This is the bearing housing at the root of a sack lifter's slewing arm. It turns on a fixed upright shaft. Heights start at the fixed plate below it.

- Two tapered roller bearings, 75 mm outside. Their outer rings are pushed toward each other and need backing at 36 mm (lower) and 66 mm (upper).
- A 75 mm shaft seal sits below them, from 3 to 11 mm.
- The arm is a rectangular tube, 80 mm wide with 4 mm walls, from 6 to 146 mm high, joined to one side.
- A rotary air union stands inside, up to 148 mm high. Its 10 mm hose leaves into the arm at 126 mm.
- A 58 mm bearing cap is fitted from above, and a lid keeps out cement dust.
- The bearings must be regreased in place.
- Side load 18 kN, weight 1.9 kN.
- 200 needed yearly.

The housing is round inside and out, so I turn it from thick S355 tube, 95 mm across and 168 mm long. It starts 3 mm above the plate and ends 23 mm above the union, and the arm's whole end can be welded to it.

A 30 mm long shoulder, bored 66 mm, backs both outer rings. The seats are 74.97 mm, a light press fit, with 10 mm of wall. They are bored to size after welding, since the arm's weld would pull a finished seat out of round. Above the upper seat the bore opens to 77 mm, so the ring drops freely to its seat and a key reaches the cap.

A 22 mm side hole leads the hose into the arm. An M6 hole for a grease nipple enters between the bearings. Three M4 threads for the lid lie in the middle of the 9 mm upper wall.

The part in build123d (millimetres):

```python
"""Hub. z = 0 is its lower end, 3 mm above the fixed plate from which the brief's heights start."""

from math import cos, radians, sin
from build123d import *

CUP_D = 75
TAPER_W = 20
TIGHT = 0.03
CUP_SEAT = CUP_D - TIGHT
SEAT_DEPTH, SHOULDER_D = 33, 66
HUB_D = 95
HUB_L = 168
HUB_SPAN = 30
HUB_MOUTH = 77
HUB_CAP_PCD = 86
HUB_HOSE_Z = 123
HUB_HOSE_D = 22


def polar(r, angle):
    return r * cos(radians(angle)), r * sin(radians(angle))


def half_section(outside, inside=None):
    """The section of a turned piece from its outside and inside contours, each (diameter, z) with z rising."""
    inside = inside or [(0, outside[0][1]), (0, outside[-1][1])]
    with BuildSketch(Plane.XZ) as section:
        Polygon(*[(d / 2, z) for d, z in outside + inside[::-1]], align=None)
    return section.sketch


def chamfered(d, z0, z1, c=0.5):
    """A plain diameter with a chamfer at each end; c is negative in a bore."""
    return [(d - 2 * c, z0), (d, z0 + abs(c)), (d, z1 - abs(c)), (d - 2 * c, z1)]


def peg(at, along, d, length, mode=Mode.ADD):
    """A round from a point along a direction."""
    with Locations(Plane(at, z_dir=along)):
        Cylinder(d / 2, length, align=(Align.CENTER, Align.CENTER, Align.MIN), mode=mode)


def drill(at, along, d, depth):
    peg(at, along, d, depth, Mode.SUBTRACT)


HUB_CAP_HOLES = [polar(HUB_CAP_PCD / 2, 60 + 120 * k) for k in range(3)]
DOWN = (0, 0, -1)


def cup_seat(z, way):
    """Seat for a bearing's cup and its seal, from the end at z inward."""
    return [(CUP_D + 2, z), (CUP_SEAT, z + way), (CUP_SEAT, z + way * SEAT_DEPTH), (SHOULDER_D, z + way * SEAT_DEPTH)]


HUB_SHOULDER = SEAT_DEPTH + HUB_SPAN
HUB_UPPER_BORE = [(SHOULDER_D, HUB_SHOULDER), (CUP_SEAT, HUB_SHOULDER), (CUP_SEAT, HUB_SHOULDER + TAPER_W),
                  (HUB_MOUTH, HUB_SHOULDER + TAPER_W + 2), (HUB_MOUTH, HUB_L)]
HUB_MID = SEAT_DEPTH + HUB_SPAN / 2
HUB_NIPPLE = -120


def nipple_hole(d, z, turn):
    """The point and direction of a grease nipple's M6 hole."""
    return (*polar(d / 2, turn), z), (*polar(-1, turn), 0)


with BuildPart() as hub:
    revolve(half_section(chamfered(HUB_D, 0, HUB_L, 1), cup_seat(0, 1) + HUB_UPPER_BORE), Axis.Z)
    drill((HUB_D / 2, 0, HUB_HOSE_Z), (-1, 0, 0), HUB_HOSE_D, HUB_D / 2)
    drill(*nipple_hole(HUB_D, HUB_MID, HUB_NIPPLE), 6, HUB_D / 2)
    for x, y in HUB_CAP_HOLES:  # M4
        drill((x, y, HUB_L), DOWN, 4, 10)
        drill((x, y, HUB_L), DOWN, 3.3, 13)

result = hub.part
```
